- One of two equal levers, side by side, through which a hydraulic cylinder raises a rotary tiller.
- Datum: the lift's pivot axis; x to the rear, z up.
- Pivot tube: 60 mm outside, at the datum.
- Brace tube: 50 mm outside, at x 215, z −10.
- Cylinder pin: 29.9 mm, at x 125, z 93. The cylinder's eye, 35 mm wide, lies between the two levers with 1 mm free on each side.
- The cylinder's tube is 75 mm across, wider than the gap between the levers. When the cylinder is closed, the levers have swung up by 39°, so on the lever as given here it runs forward and 35° upward from the pin, and the tube's end stands 46 mm from the pin's axis.
- The cylinder pulls forward, nearly level, with 38.8 kN shared by both. To hold the tiller down it pushes the other way, with up to 56 kN.
- The lift arms stand outside, 134 mm from the machine's middle.
- Mud and wash-down.
- 400 a year.

Each lever takes 19.4 kN of pull or 28 kN of push at the pin and passes it to two tubes, all in one plane. A flat plate does this, laser-cut from 12 mm S355 and welded to both tubes. The pin then bears on 30 × 12 mm at 54 MPa in the pull and 78 MPa in the push, which S355 bears easily.

The pin's hole is 30.3 mm. Nearly 27 mm of plate stands in front of it, where the pull would tear it out. There is no room for more: the closed cylinder's tube clears the plate by 3.5 mm.

The brace tube passes through a full hole of 50.2 mm. At the pivot the plate only cups the back of the tube, over about 130°. The cylinder's pull presses the plate onto the tube. Its push draws the plate off with about 30 kN, and then the weld holds: 68 mm along the cup on both faces, with a throat of 4 mm, carries that at 55 MPa. So nothing is needed in front.

Between these points the outline is a broad triangle. It is deepest behind the pin, where the load turns down toward the brace.

The model, in CadQuery:

```python
"""Tower."""

import cadquery as cq

PLATE = 12  # all heavy lugs and brackets
PIVOT = (45, 530)
CYLINDER_EYE = (170, 623)
PIN_D = 30
PIVOT_TUBE, BRACE_TUBE, BRACE_AT = (60, 36), (50, 40), (260, 520)  # outside and inside diameter


def cross_hole(x, z, d):
    """Cutter for a hole at (x, z) right through along y."""
    return cq.Workplane("XZ").center(x, z).circle(d / 2).extrude(PLATE, both=True)


from_pivot = lambda x, z: (x - PIVOT[0], z - PIVOT[1])

x, z = from_pivot(*CYLINDER_EYE)

# (x, z, radius) of each corner, radius 0 where it is sharp
corners = [
    (10, -26, 0),
    (245, -55, 25),
    (272, -25, 25),
    (210, z + 38, 15),
    (x - 30, z + 38, 30),
    (x - 45, z, 40),
    (10, 26, 0),
]

tower = cq.Workplane("XZ").polyline([c[:2] for c in corners]).close().extrude(PLATE / 2, both=True)
for u, v, radius in corners:
    if radius:
        tower = tower.edges("|Y").edges(cq.selectors.NearestToPointSelector((u, 0, v))).fillet(radius)

result = (
    tower
    .cut(cross_hole(0, 0, PIVOT_TUBE[0] + 0.2))
    .cut(cross_hole(*from_pivot(*BRACE_AT), BRACE_TUBE[0] + 0.2))
    .cut(cross_hole(x, z, PIN_D + 0.3))
)
```
